This is half the rainproof skin of a dropped, foam-padded sensor ball. The foam crushes 10 mm against a rigid core. Cameras, switch, M8 fittings and breather move in with the skin; the pole eye and the screw bushes stand on the core and stay put.

Datum: the ball's centre, z to the pole; r, azimuth and z in mm and degrees.
- Other half: same 65.5 radius, 0.7 gap at z = 0.
- Seam rubber: 1.6 thick tongue, to z 3.8, centred on r 63.65; at 0° and 180°, flat 29 mm discs at 61.7 round rubber wells, which are 22.3 across outside there.
- Pole eye: 10 neck, z 43.5 to 45.1; two cords leave it 23° from the pole, toward 90° and 270°.
- Screw bushes: r 46 at 16°, 136°, 256°; 5.6 necks, z 21.9 to 23.5; 8 mm hole plugs at z 39.
- Cameras: 53° from the pole at 36°, 156°, 276°; M7 lenses, bodies 57.9 from centre.
- Switch: r 30, 73°, z 51.4; 3 mm knob and travel, M2 screws 15 apart.
- M8 fittings: r 28 at 220° and 325°, z 50.5.
- Breather: r 23, 272°, z 56.4.
- 200 yearly.

The skin must bend with the foam and seal round everything it holds. Moulded TPU of 95 Shore A does both, so the skin is its own gasket.

It is 1.1 mm thick where it only lies on the foam, and 1.6 mm in wells and dimples, where parts clamp it. The holes for the eye and the bushes are 0.3 mm smaller than their necks, and so grip like grommets.

The rim thickens to 3.7 mm for a groove 1.2 mm wide, which squeezes the 1.6 mm tongue by 25%. The groove is deeper than the tongue reaches, so a change in the seam's gap does not alter the squeeze. Plain notches clear the two rubber wells.

The wells taper so that they draw along the pole. Each camera sits in a cone that flares 55° from its own axis. That is 2° more than its 53° tilt, so the cone draws the same way. The pole well flares toward 22 mm at its mouth to keep the cords clear.

The model, in build123d:

```python
"""Radio shell."""

import math
from collections import namedtuple
from build123d import *

DRAFT = 2
POD_R = 65.5
POD_WALL, SQUEEZE = 1.6, 0.3  # in its wells and dimples the skin is the gasket of all that is clamped in it
DOME_WALL = 1.1  # between them it only lies on the foam
SEAM_GAP, RIM_T, GROOVE_W, GROOVE_Z = 0.7, 3.7, 1.2, 6.2
SEAL_Z = 3.8
SEAL_FLAT_R = 61.7
SEAL_DISC_D = 29
SEAL_DRAFT = 0.5
CAMERA_TILT = 53  # from the pole
Dimple = namedtuple("Dimple", "d floor_d floor_r")
CAMERA_DIMPLE, SCREW_DIMPLE, THUMB_DENT = Dimple(24, 10, 59.5), Dimple(20, 8, 61), Dimple(14, 8, 63.5)
THUMB_DENT_AT = (55, -38)  # from the sensor half's pole, and round it
SCREW_R, SCREW_WELL_D, SCREW_WELL_Z = 46, 12, 39
SCREW_BORE_D = 7.4
BUSH_FLANGE_T = 1.4
BUSH_GROOVE_D = 5.6
SLOT_L, SLOT_W, SLOT_DRAFT = 20, 8, 8
Half = namedtuple("Half", "camera screw slot slot_r slot_z key windows")  # azimuths of the first camera, the first screw and the slot; the slot's radius and height; key and windows belong to the core, and are not used here
RADIO_HALF = Half(36, 16, 73, 30, 53, 88, (70, 102))
SENSOR_HALF = Half(46, -16, -81, 22, 51, 150, (16, 74))
PANEL_R, PANEL_Z, JACK_AZ, PROBE_AZ = 28, 50.5, 220, 325  # wells for the 5.5 x 2.1 charge socket and the weather probe
PANEL_THREAD = 8
BREATHER_AT = (23, 272, 58)
BREATHER_WELL_D = 5
BREATHER_HOLE_D = 2
ANCHOR_MOUTH_D = 22
ANCHOR_WELL_D = 12
ANCHOR_SEAT_R = 42.5
EYE_FLANGE_T = 1
EYE_GROOVE_D = 10
ANCHOR_PAD_R = ANCHOR_SEAT_R + EYE_FLANGE_T  # the inside of a well's floor
FIT = 0.3  # play round the seam's rubber wells and the switch's screws
CORE_R = 50.5
LEG_Z = 20.5
BORE_FLOOR_Z = LEG_Z + BUSH_FLANGE_T
LENS_D = 7
CAMERA_SEAT_R = CAMERA_DIMPLE.floor_r - POD_WALL
SWITCH_HOLES = 15
KNOB_W = 3
SWITCH_THROW = 3
SWITCH_SCREW = (2, 4)
BASE = (Align.CENTER, Align.CENTER, Align.MIN)
TOP = (Align.CENTER, Align.CENTER, Align.MAX)
HALF_TURNS = (0, 180)
THIRDS = (0, 120, 240)


def radial(polar, azimuth):
    """A frame at the pod's centre whose z points outward."""
    return Rot(0, 0, azimuth) * Rot(0, polar, 0)


def around(radius, azimuth, z=0):
    return Rot(0, 0, azimuth) * Pos(radius, 0, z)


def cameras(half):
    return [radial(CAMERA_TILT, half.camera + k) for k in THIRDS]


def screws(half, radius=SCREW_R, z=0):
    return [around(radius, half.screw + k, z) for k in THIRDS]


def slots(half, z=0):
    """The frames of a half's slots, with x along their length: one for the switch, or two for the gas."""
    return [around(half.slot_r, half.slot + k, z) * Rot(0, 0, 90) for k in (HALF_TURNS if half is SENSOR_HALF else (0,))]


def panel_wells(half, z=0):
    """The frames of the charge jack and the weather probe."""
    return [around(PANEL_R, azimuth, z) for azimuth in (JACK_AZ, PROBE_AZ) if half is RADIO_HALF]


def breathers(half):
    """The frame under the radio half's breather."""
    return [around(*BREATHER_AT[:2])] if half is RADIO_HALF else []


def seam_anchors(r=0):
    return [radial(90, azimuth) * Pos(0, 0, r) for azimuth in HALF_TURNS]


def slope(height, angle=DRAFT):
    return height * math.tan(math.radians(angle))


def turned(*corners):
    """The solid of revolution about z of an outline of (radius, z) corners."""
    with BuildPart() as solid:
        with BuildSketch(Plane.XZ):
            Polygon(*corners, align=None)
        revolve(axis=Axis.Z)
    return solid.part


def drafted_slot(length, width, z0, z1, angle):
    """A slot of that size at z0, which widens toward z1."""
    with BuildPart() as solid:
        for z, grow in ((z0, 0), (z1, 2 * slope(abs(z1 - z0), angle))):
            with BuildSketch(Plane.XY.offset(z)):
                SlotOverall(length + grow, width + grow)
        loft(ruled=True)
    return solid.part


def dome(radius, above=0, below=POD_R):
    """The part of a ball about the origin that lies between two heights."""
    with BuildPart() as solid:
        with BuildSketch(Plane.XZ):
            Circle(radius)
            with Locations((0, above)):
                Rectangle(radius, below - above, align=(Align.MIN, Align.MIN), mode=Mode.INTERSECT)
        revolve(axis=Axis.Z)
    return solid.part


def dimple(size, wall):
    """A conical dimple along z or, with a wall, the bulge that it makes inside."""
    rim = math.sqrt(POD_R**2 - size.d**2 / 4)
    flare = (size.d - size.floor_d) / 2 / (rim - size.floor_r)
    floor, radius = size.floor_r - wall, size.floor_d / 2 + wall / 2
    return turned((0, floor), (radius, floor), (radius + (POD_R + 1 - floor) * flare, POD_R + 1), (0, POD_R + 1))


def dimples(half, wall=0):
    """One round each camera, one round the mouth of each screw's well, and a dent for the thumb on the sensor half."""
    screw_tilt = math.degrees(math.asin(SCREW_R / POD_R))
    return [*[place * dimple(CAMERA_DIMPLE, wall) for place in cameras(half)], *[radial(screw_tilt, half.screw + k) * dimple(SCREW_DIMPLE, wall) for k in THIRDS],
            *([radial(*THUMB_DENT_AT) * dimple(THUMB_DENT, wall)] if half is SENSOR_HALF else [])]


def well(d, floor, angle=DRAFT, mouth=POD_R + 1):
    """A drafted round well from its floor out past the pod's skin."""
    return turned((0, floor), (d / 2, floor), (d / 2 + slope(mouth - floor, angle), mouth), (0, mouth))


def eye_hole():
    """The hole in the floor of an anchor's well, which grips the eye."""
    return well(EYE_GROOVE_D - SQUEEZE, ANCHOR_PAD_R, 0)


def anchor_well(wall=0):
    """Narrow where it lies in the core, and flared through the foam, so that the tendons leave it clear."""
    floor, throat = ANCHOR_PAD_R + POD_WALL - wall, ANCHOR_WELL_D / 2 + wall
    return turned((0, floor), (throat, floor), (throat + slope(CORE_R - floor), CORE_R), (ANCHOR_MOUTH_D / 2 + wall, POD_R + 1), (0, POD_R + 1))


def seam_line(out, lean, flat_lean=None):
    """What lies inside the seal's middle line, moved out by so much, above the seam; its sides lean inward by an angle, and its two flats may lean by another."""
    radius, flat = POD_R - RIM_T / 2 + out, SEAL_FLAT_R + out
    run, flat_run = slope(POD_R, lean), slope(POD_R, flat_lean or lean)
    with BuildPart() as inside:
        with BuildSketch(Plane.XZ):
            Polygon((-flat, 0), (flat, 0), (flat - flat_run, POD_R), (flat_run - flat, POD_R), align=None)
        extrude(amount=2 * POD_R, both=True)
        add(Rot(0, 0, 45) * turned((0, 0), (radius, 0), (radius - run, POD_R), (0, POD_R)), mode=Mode.INTERSECT)
    return inside.part


def tongue(width, height):
    """The upper half of the seal's tongue, or its groove: a band along the seam, which rises over each anchor's well."""
    with BuildPart() as band:
        with BuildSketch(Plane.YZ):
            Rectangle(3 * POD_R, 2 * height)
            Circle(SEAL_DISC_D / 2 + height - SEAL_Z)
        extrude(amount=2 * POD_R, both=True)
        add(seam_line(width / 2, SEAL_DRAFT), mode=Mode.INTERSECT)
        add(seam_line(-width / 2, -SEAL_DRAFT), mode=Mode.SUBTRACT)
    return band.part


def recesses(half, wall=0):
    """What is sunk into a half from outside and draws along its pole axis or, with a wall, the bulges that these make inside."""
    return [*dimples(half, wall), anchor_well(wall),
            *[place * well(SCREW_WELL_D + 2 * wall, SCREW_WELL_Z - wall) for place in screws(half)],
            *[place * well(SCREW_BORE_D + 2 * wall, BORE_FLOOR_Z + POD_WALL - wall, DRAFT / 2) for place in screws(half)],
            *[place * well(BREATHER_WELL_D + 2 * wall, BREATHER_AT[2] - wall) for place in breathers(half)],
            *[place * well(SCREW_WELL_D + 2 * wall, PANEL_Z - wall) for place in panel_wells(half)],
            *[place * drafted_slot(SLOT_L + 2 * wall, SLOT_W + 2 * wall, half.slot_z - wall, POD_R, SLOT_DRAFT) for place in slots(half)]]


def shell_skin(half):
    """A half's outside, with its dimples, wells and slots."""
    with BuildPart() as skin:
        add(dome(POD_R, SEAM_GAP / 2))
        add(recesses(half), mode=Mode.SUBTRACT)
    return skin.part


def shell(half):
    """Its rim thickens inward for the seal's groove, and has a plain notch at each seam anchor; all of it draws along the pole axis."""
    with BuildPart() as room:
        add(dome(POD_R - DOME_WALL))
        add(seam_line(-RIM_T / 2, SEAL_DRAFT), mode=Mode.INTERSECT)
        add(recesses(half, POD_WALL), mode=Mode.SUBTRACT)
    with BuildPart() as notch:
        add(anchor_well(POD_WALL + FIT))
        split(bisect_by=Plane.XY.offset(SEAL_FLAT_R), keep=Keep.BOTTOM)
        add(anchor_well())
    with BuildPart() as part:
        add(shell_skin(half))
        add(room.part, mode=Mode.SUBTRACT)
        add(tongue(GROOVE_W, GROOVE_Z), mode=Mode.SUBTRACT)
        with Locations(seam_anchors()):
            add(notch.part, mode=Mode.SUBTRACT)
        add(eye_hole(), mode=Mode.SUBTRACT)
        with Locations([place * Pos(0, 0, CAMERA_SEAT_R) for place in cameras(half)]):
            Cylinder(LENS_D / 2, POD_WALL, align=BASE, mode=Mode.SUBTRACT)
        with Locations(screws(half, z=BORE_FLOOR_Z)):
            Cylinder((BUSH_GROOVE_D - SQUEEZE) / 2, POD_WALL, align=BASE, mode=Mode.SUBTRACT)
    return part.part


with BuildPart() as part:
    add(shell(RADIO_HALF))
    with Locations(slots(RADIO_HALF, RADIO_HALF.slot_z)):
        Box(KNOB_W + SWITCH_THROW + 1, KNOB_W + 1, POD_WALL, align=TOP, mode=Mode.SUBTRACT)
        with GridLocations(SWITCH_HOLES, 0, 2, 1):
            Cylinder((SWITCH_SCREW[0] + FIT) / 2, POD_WALL, align=TOP, mode=Mode.SUBTRACT)
    with Locations(panel_wells(RADIO_HALF, PANEL_Z)):
        Cylinder(PANEL_THREAD / 2, POD_WALL, align=TOP, mode=Mode.SUBTRACT)
    with Locations(around(*BREATHER_AT)):
        Cylinder(BREATHER_HOLE_D / 2, POD_WALL, align=TOP, mode=Mode.SUBTRACT)

result = part.part
```
